Ten a year, for the right upper arm of a humanoid robot. Datum: the arm's long axis, at shoulder height.

- It covers the arm's outer side and turns with the arm, 90° each way about the long axis.
- Inside it hangs a drive that doesn't turn: 78 mm across, from 48 to 107 below. Its plug, 18 wide, points at the body about 50 below, and reaches 51 from the axis.
- The bracket that holds this drive has corners 49 from the axis, 41 to 48 below.
- Fixing: the arm's outer face, 28 out, with M3 threads at 15 ahead / 124 below and 15 behind / 182 below.
- The elbow drive starts 223 below.
- The arm also swings 10° in toward the body, about the fore-and-aft line through the datum. On that side, and not swinging along, stand the shoulder's bracket, 46 to 60 from the axis, from 33 ahead to 32 behind and down to 32 below, and the shoulder drive's round nose, 92 across, centred at shoulder height, from 62 on.
- It goes on from the outside, with the arm complete. Light knocks, dry rooms.

The cover swings round a drive and a plug that stand still, so I shape it from their sweep. Its inside keeps more than 53 mm from the axis at the bracket's height, against the bracket's 49.

Round the plug it covers only the outer side: its edge lies 36 mm out from the axis. When the arm turns 90° either way, the plug's 9 mm half width comes toward that edge and stops 27 short of it. Lower down, between 82 and 122 below, the shell wraps 30 mm past the axis toward the body, where nothing stands out.

The plug alone would allow an edge 11 to 13 mm out; the shoulder doesn't, when the arm is turned 90° and swung 10° in. With its outer side forward, the top edge of such a shell runs about 6 mm into the shoulder's bracket; turned either way, its side runs 1 to 2 mm into the drive's nose. At 36 mm out, the edge passes 3 in front of the bracket and more than 4 from the nose.

Round the nose stand the heads of the drive's screws, up to 54 from its middle, and they begin 65 from the arm's axis. A shell that started level at 58 below would touch them. So from there the edge slopes, to 11 mm out at 78 below, and passes them by more than 5.

It narrows downward and ends 202 below, 21 above the elbow drive.

I have it printed in PA12 powder, with a 2.5 mm wall, and painted; ten a year don't pay for a mould. Two pillars, 10 across, stand on the arm's face, and M3 screws hold 6 mm of nylon at their bottom. Both go in from outside. The outer side also has a 4 mm hole.

CAD program (build123d, mm):

```python
"""Upper arm cover right."""

import functools
import math
from typing import NamedTuple
from build123d import *

CLEARANCE = {2.5: 2.9, 2.9: 3.3, 3: 3.4, 4: 4.5, 5: 5.5, 6: 6.6}
COUNTERBORE = {2.5: 5, 2.9: 6.5, 3: 6.5, 4: 8, 5: 10, 6: 11}
BOSS = {2.9: 9, 3: 10, 4: 13}
CAP, BUTTON, TAPPING, GRUB = "ISO4762", "ISO7380", "TAPPING", "ISO4026"
COVER_WALL = 2.5
UPPER_X = (-12, 28)
UPPER_COVER_SCREWS = [(-15, -124), (15, -182)]


def chain(runs):
    """A face from arcs (start, middle, end) or corners (point,), joined by lines."""
    edges = []
    for run, following in zip(runs, runs[1:] + runs[:1]):
        if len(run) == 3:
            edges.append(Edge.make_three_point_arc(*run))
        if (run[-1] - following[0]).length > 1e-5:
            edges.append(Edge.make_line(run[-1], following[0]))
    face = Face(Wire(edges))
    return face if face.normal_at().Z > 0 else -face


def rounded(points):
    """A polygon of (x, y) or (x, y, corner radius)."""
    corners, runs = [Vector(*p[:2]) for p in points], []
    for k, (p, at) in enumerate(zip(points, corners)):
        if len(p) < 3 or not p[2]:
            runs.append((at,))
            continue
        a, b = (corners[k - 1] - at).normalized(), (corners[(k + 1) % len(points)] - at).normalized()
        half = math.acos(a.dot(b)) / 2
        back = p[2] / math.tan(half)
        runs.append((at + a * back, at + (a + b).normalized() * (p[2] / math.sin(half) - p[2]), at + b * back))
    return chain(runs)


def disc(d, u=0.0, v=0.0):
    return Face(Wire.make_circle(d / 2, Plane((u, v, 0))))


def pad(axis, faces, a, b, mode=Mode.ADD):
    """Extrudes outlines along an axis from a to b. They are drawn in (y, z) for "x", (x, z) for "y" and (x, y) for "z"."""
    plane = {"x": Plane.YZ.offset(min(a, b)), "y": Plane.XZ.offset(-max(a, b)), "z": Plane.XY.offset(min(a, b))}[axis]
    with BuildSketch(plane) as sketch:
        add(faces)
    extrude(sketch.sketch, abs(b - a), dir=plane.z_dir, mode=mode)


def pocket(axis, faces, a, b):
    pad(axis, faces, a, b, Mode.SUBTRACT)


def spun(profile):
    """A solid of revolution about z."""
    return Solid.revolve(Face(Wire.make_polygon([(r, 0, z) for r, z in profile])), 360, Axis.Z)


def facing(origin, z, y=None):
    """A place whose z and y look the given ways."""
    y = y or ((0, 0, 1) if abs(z[2]) < 0.9 else (0, 1, 0))
    return Location(Plane(origin, Vector(y).cross(Vector(z)), z))


def mirrored(place):
    """The same place on the other side of x = 0."""
    plane = Plane(place)
    (ox, oy, oz), (xx, xy, xz), (zx, zy, zz) = plane.origin, plane.x_dir, plane.z_dir
    return Location(Plane((-ox, oy, oz), (xx, -xy, -xz), (-zx, zy, zz)))


def cut(tools):
    add(list(tools), mode=Mode.SUBTRACT)


class Bolts(NamedTuple):
    """Screws whose heads bear on the xy plane of their places and pass through grip of the piece that they hold."""
    places: list
    d: float
    length: float
    grip: float
    kind: str = CAP

    @property
    def name(self):
        return f"Tapping screw {self.d:g}x{self.length:g}" if self.kind == TAPPING else f"{ {CAP: 'Cap', BUTTON: 'Button', GRUB: 'Set'}[self.kind]} screw M{self.d:g}x{self.length:g}"

    def moved(self, place):
        return self._replace(places=[place * p for p in self.places])

    def paired(self):
        return self._replace(places=self.places + [mirrored(p) for p in self.places])


def spots(axis, at, points):
    """Places at points of a face that looks along "+x", "-y" and so on, and lies at that coordinate."""
    k, way = "xyz".index(axis[1]), [0, 0, 0]
    way[k] = 1 if axis[0] == "+" else -1
    return [facing((*p[:k], at, *p[k:]), tuple(way)) for p in points]


def clearance(bolts, sink=0.0):
    """Clearance holes, counterbored by sink."""
    r, wide = CLEARANCE[bolts.d] / 2, COUNTERBORE[bolts.d] / 2
    tool = spun([(0, -bolts.grip), (r, -bolts.grip), (r, 0), *([(wide, 0), (wide, sink), (0, sink)] if sink else [(0, 0)])])
    cut(place * tool for place in bolts.places)


def bosses(bolts, above, below=None):
    """Pillars round the screws, from above their heads down to what they hold on to."""
    below = bolts.grip if below is None else below
    return [place * Solid.make_cylinder(BOSS[bolts.d] / 2, above + below, Plane((0, 0, -below))) for place in bolts.places]


def evenly(rows, step=12):
    """Rows at even steps, on curves that pass through the given ones and never overshoot them."""
    gaps = [math.hypot(b[0] - a[0], max(abs(v - u) for u, v in zip(a[1:5], b[1:5]))) for a, b in zip(rows, rows[1:])]
    rates = [[(v - u) / h for u, v in zip(a, b)] for a, b, h in zip(rows, rows[1:], gaps)]
    slopes = [rates[0], *([2 * p * q / (p + q) if p * q > 0 else 0 for p, q in zip(a, b)] for a, b in zip(rates, rates[1:])), rates[-1]]
    out, count = [], max(round(sum(gaps) / step), 4)
    for i in range(count + 1):
        s, k = i * sum(gaps) / count, 0
        while k < len(gaps) - 1 and s > gaps[k]:
            s, k = s - gaps[k], k + 1
        t, h = s / gaps[k], gaps[k]
        out.append([(1 + 2 * t) * (1 - t) ** 2 * a + t * (1 - t) ** 2 * h * p + t * t * (3 - 2 * t) * b + t * t * (t - 1) * h * q
                    for a, b, p, q in zip(rows[k], rows[k + 1], slopes[k], slopes[k + 1])])
    return out


def skin(rows, wall=0.0, ends=(-1, -1), creases=(), step=16):
    """A body lofted along z through bevelled sections (z, x0, x1, y0, y1, front bevel in x and y, rear bevel in x and y, corner radius); it folds at the creases.
    With wall: the room inside it; ends: how far the room stops short of the first and last row (negative: it runs out)."""
    folds = [0, *(k for k, row in enumerate(rows) if row[0] in creases), len(rows) - 1]
    runs = [evenly(rows[a:b + 1], step) if b - a > 1 else [list(r) for r in rows[a:b + 1]] for a, b in zip(folds, folds[1:])]
    way = math.copysign(1, rows[-1][0] - rows[0][0])
    for end, inward, short in ((0, 1, ends[0]), (-1, -1, ends[1])) if wall else ():
        run = runs[end]
        while (gap := inward * way * (run[end + inward][0] - run[end][0])) < short + 1:
            short -= gap
            run.pop(end)
        run[end] = [u + short / gap * (v - u) for u, v in zip(run[end], run[end + inward])]
    line = [runs[0][0], *(row for run in runs for row in run[1:])]
    wires = []
    for k, (z, *sides, fx, fy, bx, by, r) in enumerate(line):
        a, b = line[max(k - 1, 0)], line[min(k + 1, len(line) - 1)]
        x0, x1, y0, y1 = (v + (-1) ** i * wall * min(math.hypot(1, (b[i + 1] - a[i + 1]) / (b[0] - a[0])), 2) for i, v in enumerate(sides))
        fx, fy, bx, by = (v * (1 - 0.55 * wall / max(w, v)) for v, w in ((fx, fy), (fy, fx), (bx, by), (by, bx)))
        corners = [(x0, y0 + fy), (x0 + fx, y0), (x1 - fx, y0), (x1, y0 + fy), (x1, y1 - by), (x1 - bx, y1), (x0 + bx, y1), (x0, y1 - by)]
        wires.append(Pos(0, 0, z) * rounded([(*c, max(r - wall, 1)) for c in corners]).outer_wire())
    starts = [sum(len(run) - 1 for run in runs[:k]) for k in range(len(runs))]
    first, *rest = (Solid.make_loft(wires[k:k + len(run)]) for k, run in zip(starts, runs))
    return first.fuse(*rest) if rest else first


UPPER_COVER_BOLTS = Bolts(spots("+x", UPPER_X[1] + 6, UPPER_COVER_SCREWS), 3, 10, 6, BUTTON)
UPPER_ROWS = [(-27, -49, 53, -52.5, 52.5, 25, 25, 25, 25, 24), (-42, -50, 57, -56, 56, 25, 25, 25, 25, 23), (-70, -50, 56, -55, 55, 24, 24, 24, 24, 22),
              (-125, -48, 49, -48, 48, 22, 22, 22, 22, 20), (-202, -36, 38, -33, 33, 11, 11, 11, 11, 12)]
UPPER_COVER_HOLE = (4, 15, -72)  # diameter and place
UPPER_COVER_FRONT = [(70, -44), (44, -30, 10), (36, -34, 3), (36, -58, 8), (11, -78, 8), (-30, -82, 6), (-30, -122, 6), (0, -126, 6), (2, -202, 3), (70, -202)]  # cut back at the top for the shoulder's bracket, and the drive's nose and screw heads


@functools.cache
def make_upper_arm_cover_left():
    with BuildPart() as part:
        add(skin(UPPER_ROWS, step=10))
        cut([skin(UPPER_ROWS, COVER_WALL, step=10) - bosses(UPPER_COVER_BOLTS, 30)])
        pad("y", rounded(UPPER_COVER_FRONT), -70, 70, Mode.INTERSECT)
        pocket("x", disc(*UPPER_COVER_HOLE), 0, 70)
        clearance(UPPER_COVER_BOLTS, 30)
    return part.part


piece = make_upper_arm_cover_left()

with BuildPart() as part:
    add(piece.mirror(Plane.YZ))

result = part.part
```
